This suspension arm carries one wheel of a rover and swings about 7° in all. Seen with the arm pointing forward, the wheel is on its right. The datum is the pivot axis at the arm's mid-plane. The pivot is a 12 mm pin in a fork 26.4 mm wide, with two flanged bushes of 14 mm outside diameter and 1 mm flange. The wheel's fixed 15 mm axle lies 211 mm forward and 24.5 mm down; it starts 6 mm right of the mid-plane and has a flat on top, 5.5 mm above its axis, centred 26 mm to the right. A plug 14.5 mm across must pass inward along the axle's line. The shock's eye, 9.2 mm wide on a 6 mm pin, sits 229 mm forward and 2 mm down, and comes from above. The tyre's middle is 105 mm to the right and takes blows of 2 kN. Fifty are needed a year.

Twist governs: 2 kN at 105 mm is 210 N m. I keep the shank solid, 24 mm wide and about 24 mm high at the root, where the shear is about 73 MPa. An open or pocketed section would lose most of that stiffness. At 50 a year it is milled from 6061-T6 block and anodised.

The 24 mm width with two 1 mm flanges leaves 0.4 mm of play in the fork. At the wheel a cradle reaches 40 mm to the right. Its top is cut 5 mm above the axle's axis, so a clamp plate bears on the axle's flat and still has 0.5 mm to close. Two M6 threads, 25 mm apart, hold that plate.

A slanted stay, 7 mm wide, ties the cradle's outer end back to the shank. The axle's bore runs right through, so the plug can pass. A slot 10 mm wide takes the shock's eye from above.

The part in FreeCAD (millimetres):

```python
"""Mirrored arm. Front right and rear left."""

import math
import FreeCAD as App
import Part
from FreeCAD import Vector

WHEELBASE = 450
TYRE_D = 175
AXLE_Z = TYRE_D / 2
AXLE_D = 15
AXLE_FLAT = 5.5
ARM_W = 24
ARM_HUB_R = 12
MOUTH = 0.4
PIVOT_Y = 14
PIVOT_Z = 112
BUSH_D = 14
ARM_REACH, ARM_DROP = WHEELBASE / 2 - PIVOT_Y, PIVOT_Z - AXLE_Z
BLOCK_OUT, BLOCK_L, BLOCK_UNDER = 40, 38, 12
STAY_L, STAY_W, STAY_T = 48, 7, 8
CLAMP_X = 26
CLAMP_PITCH = 25
CLAMP_GAP = 0.5
HORN_REACH, HORN_DROP, HORN_R, CLEVIS_W, CLEVIS_DEPTH, SHOCK_PIN_D = ARM_REACH + 18, 2, 8, 10, 17, 6
X, Y, Z = Vector(1, 0, 0), Vector(0, 1, 0), Vector(0, 0, 1)


def outline(points, u=X, v=Y):
    """A closed face through (u, v) or (u, v, corner radius)."""
    corners = [u * p[0] + v * p[1] for p in points]
    ends, arcs = [], []
    for i, p in enumerate(points):
        corner = corners[i]
        if len(p) < 3 or not p[2]:
            ends.append((corner, corner))
            arcs.append(None)
            continue
        back = (corners[i - 1] - corner).normalize()
        ahead = (corners[(i + 1) % len(corners)] - corner).normalize()
        half = back.getAngle(ahead) / 2
        reach = p[2] / math.tan(half)
        middle = corner + (back + ahead).normalize() * (p[2] / math.sin(half) - p[2])
        start, end = corner + back * reach, corner + ahead * reach
        ends.append((start, end))
        arcs.append(Part.Arc(start, middle, end).toShape())
    edges = []
    for i, arc in enumerate(arcs):
        if arc:
            edges.append(arc)
        edges.append(Part.LineSegment(ends[i][1], ends[(i + 1) % len(ends)][0]).toShape())
    return Part.Face(Part.Wire(edges))


def arm_outline():
    """The swing arm from the side, about its pivot: (y, z, corner radius)."""
    slope = math.atan2(ARM_DROP, ARM_REACH)
    turned = lambda u, v: (u * math.cos(slope) - v * math.sin(slope), u * math.sin(slope) + v * math.cos(slope))
    under, tip = -ARM_DROP - BLOCK_UNDER, -HORN_REACH - HORN_R
    throat = -HORN_REACH + HORN_R
    return [
        (*turned(ARM_HUB_R, ARM_HUB_R), ARM_HUB_R - 1), (*turned(ARM_HUB_R, -ARM_HUB_R), ARM_HUB_R - 1),
        (-ARM_REACH + BLOCK_L / 2 + 4, under, 10), (tip, under, 6), (tip, HORN_R - HORN_DROP, HORN_R - 0.5),
        (throat, HORN_R - HORN_DROP, HORN_R - 0.5), (throat, throat * math.tan(slope) + ARM_HUB_R / math.cos(slope), 7),
    ]


BLOCK_TOP = AXLE_FLAT - CLAMP_GAP - ARM_DROP
CLAMP_HOLES = [(CLAMP_X, -ARM_REACH + s * CLAMP_PITCH / 2) for s in (1, -1)]
STAY_ROOT = BLOCK_L / 2 - ARM_REACH
STAY_EDGE = [(BLOCK_OUT, STAY_ROOT), (ARM_W / 2, STAY_ROOT + STAY_L)]  # x, y


def block_outline():
    """The cradle for the axle and the stay behind it, from the side."""
    under, front, end, low = -ARM_DROP - BLOCK_UNDER, -ARM_REACH - BLOCK_L / 2, STAY_ROOT + STAY_L + 3, BLOCK_TOP - STAY_T
    return [(STAY_ROOT, under, 2), (STAY_ROOT, low, 6.5), (end, low), (end, BLOCK_TOP), (front, BLOCK_TOP, 2), (front, under, 2)]


def stay_waste():
    """What is cut away outside the stay, from above."""
    (out, root), (side, end) = STAY_EDGE
    return [(out + 0.5 * (out - side), root - 0.5 * STAY_L, 4.5), (out + 0.5 * (out - side), end + 10, 4.5), (side, end + 10, 4.5), (side, end, 4.5)]


def stay_window():
    (out, root), (side, end) = STAY_EDGE
    share = 1 - STAY_W * math.hypot(STAY_L, out - side) / (STAY_L * (out - side))
    return [(side, root, 4.5), (side + share * (out - side), root, 4.5), (side, root + share * STAY_L, 4.5)]


def make_swing_arm():
    """Front left and rear right. It is solid, since the wheel twists it with 105 N m for each kN."""
    under = -ARM_DROP - BLOCK_UNDER
    arm = outline(arm_outline(), Y, Z).extrude(X * ARM_W).translated(X * (-ARM_W / 2))
    arm = arm.fuse(outline(block_outline(), Y, Z).extrude(X * BLOCK_OUT)).removeSplitter()
    for points in (stay_waste(), stay_window()):
        arm = arm.cut(outline(points).extrude(Z * (under - 1)))
    for (y, z), d in (((0, 0), BUSH_D), ((-ARM_REACH, -ARM_DROP), AXLE_D), ((-HORN_REACH, -HORN_DROP), SHOCK_PIN_D)):
        arm = arm.cut(Part.makeCylinder(d / 2, 2 * BLOCK_OUT, Vector(-BLOCK_OUT, y, z), X))
    # clevis for the shock's eye
    corner = Vector(-CLEVIS_W / 2, -HORN_REACH - 2 * HORN_R, HORN_R - HORN_DROP - CLEVIS_DEPTH)
    arm = arm.cut(Part.makeBox(CLEVIS_W, 4 * HORN_R, CLEVIS_DEPTH, corner))
    for x, y in CLAMP_HOLES:
        arm = arm.cut(Part.makeCylinder(3, -under, Vector(x, y, under)))
    arm = arm.removeSplitter()
    mouths = [
        e for e in arm.Edges
        if len(e.Vertexes) == 1 and isinstance(e.Curve, Part.Circle) and abs(abs(e.Curve.Center.x) - ARM_W / 2) < 0.01
    ]
    return arm.makeChamfer(MOUTH, mouths)


result = make_swing_arm().mirror(Vector(0, 0, 0), X)
Part.show(result)
```
